On the deck of a crawling inspection robot, this part holds the socket for the tether and covers the socket's lead where it turns down into the hull. Measured from the middle of its rear lower edge, the socket's axis is 12.5 mm up and points to the rear; the socket has an M18 thread, reaches 20 mm in and is held by a nut 22 mm across flats. The 2 mm deck has M3 nuts 14 mm ahead of that edge and 13 mm to each side, and an opening of 19.8 x 15.3 mm centred 32 mm ahead, through which the lead passes with its 14.8 x 5.7 mm plug already fitted. Water drips on it, the tether's pull is taken elsewhere, and 60 are made a year.

This is a thin cover with a duct growing out of its floor, so I print it in PA12 powder, which needs neither tooling nor supports.

The shell is 36 mm wide, 50 mm long and 26 mm high, with 2 mm walls. That height takes the socket's nut with a flat upward; the nut can't turn there, so the socket is screwed into it. Ahead of the socket only the lead needs cover, so the roof falls to 13 mm at the front.

Two 7 mm posts carry the long M3 screws down to the deck, so tightening them doesn't crush the roof. They pass the socket's thread with 0.5 mm to spare.

The underside is open for fitting the nut, except for a 2 mm floor under the front. From it a duct, 16 x 11.5 mm inside with 1.5 mm walls, goes through the deck and 1 mm beyond. It passes the plug and keeps the lead off the sheet's edge.

The model, in build123d:

```python
"""Tether hood. The origin is the middle of the rear lower edge."""

from build123d import *

M3_CLEAR = 3.4
SPOUT_WALL = 1.5
CHUTE, CHUTE_R = (16, 11.5), 1  # inside of the duct; it passes the lead's 5-way JST XH plug (14.8 x 5.7). The battery leads' duct, on another part, has the same size for a 3-way VH plug (11.8 x 10.5)
SHEET_T = 2
HOOD_W, HOOD_L, HOOD_H, HOOD_FLAT, HOOD_TOE, HOOD_WALL, HOOD_Y = 36, 50, 26, 23, 13, 2, -18
HOOD_SCREWS = [(-13, -14), (13, -14)]
SOCKET_D = 18
SOCKET_Z = 12.5
TETHER_HOLE_Y = HOOD_Y - 32  # the lead's way through the deck
FROM_FLOOR = (Align.CENTER, Align.CENTER, Align.MIN)


def chute_plan(more=0.0):
    """The way of a lead and its plug through the deck, so much larger all round."""
    with BuildSketch(mode=Mode.PRIVATE) as plan:
        RectangleRounded(CHUTE[0] + 2 * more, CHUTE[1] + 2 * more, CHUTE_R + more)
    return plan.sketch


lead = TETHER_HOLE_Y - HOOD_Y
with BuildPart() as hood:
    with BuildSketch(Plane.YZ):
        Polygon((0, 0), (0, HOOD_H), (-HOOD_FLAT, HOOD_H), (-HOOD_L, HOOD_TOE), (-HOOD_L, 0), align=None)
    extrude(amount=HOOD_W / 2, both=True)
    offset(amount=-HOOD_WALL, openings=hood.faces().sort_by(Axis.Z)[0], kind=Kind.INTERSECTION)
    with Locations(HOOD_SCREWS):
        Cylinder(3.5, HOOD_H - 1, align=FROM_FLOOR)
        Hole(M3_CLEAR / 2)
    with BuildSketch(Plane.XZ):
        with Locations((0, SOCKET_Z)):
            Circle(SOCKET_D / 2 + 0.2)
    extrude(amount=HOOD_WALL, mode=Mode.SUBTRACT)
    with Locations((0, -HOOD_L)):  # a floor under the toe carries the chute
        Box(HOOD_W, HOOD_L + lead + CHUTE[1] / 2 + 2 * SPOUT_WALL, HOOD_WALL, align=(Align.CENTER, Align.MIN, Align.MIN))
    extrude(Pos(0, lead) * chute_plan(SPOUT_WALL), amount=-SHEET_T - 1)
    extrude(Pos(0, lead, HOOD_WALL) * chute_plan(), amount=-HOOD_WALL - SHEET_T - 1, mode=Mode.SUBTRACT)

result = hood.part
```
